- One ring closes each end of a permanent-magnet rotor. Metal is drilled out of it to balance the rotor.
- Shaft: 32.05 mm, ring fitted warm. The front ring stands against a 36 mm collar.
- Rotor core next to it: 56.4 mm across, with magnets up to 58.2 mm. Its front face has two round pips, 4 mm across and 1.5 mm high, opposite each other at radius 21.5 mm. The rear face has none.
- The rotor enters a 60 mm stator bore lengthwise.
- 3,500 rpm; magnetic field at the magnets' ends.
- The same ring should serve at both ends: 6,000 a year.

Steel that carries flux would short the magnets at their ends, so the ring is of austenitic stainless steel. Grade 303 cuts freely, which helps when turning it and again when drilling for balance.

It is 58 mm across, 1 mm clear of the stator's bore all round. That puts the removable metal far out, where each gram counts most. A thickness of 4 mm leaves depth to drill.

The bore is 32 mm, which gives 0.05 mm of shrink on the shaft. Two 5 mm through holes take the core's pips with 0.5 mm to spare all round, so the ring lies flat. At the rear they stay empty. They lie opposite each other, so they don't upset the balance.

Hollow bar saves most of the boring. The ring is turned, parted off, faced and drilled, with 0.5 mm chamfers so that it starts easily on the shaft.

The model, in CadQuery:

```python
"""Balancing ring."""

import cadquery as cq

LEAD_IN = 0.5
CORE_BORE = 32
PIP_RADIUS = 21.5
PIP_HOLE_D = 5
BALANCE_D, BALANCE_THICKNESS = 58, 4

ring = (
    cq.Workplane("XY")
    .circle(BALANCE_D / 2)
    .circle(CORE_BORE / 2)
    .extrude(BALANCE_THICKNESS)
    .edges("%CIRCLE")
    .chamfer(LEAD_IN)
    .faces(">Z")
    .workplane(origin=(0, 0, BALANCE_THICKNESS))
    .polarArray(PIP_RADIUS, 0, 360, 2)
    .hole(PIP_HOLE_D)
)

result = ring
```
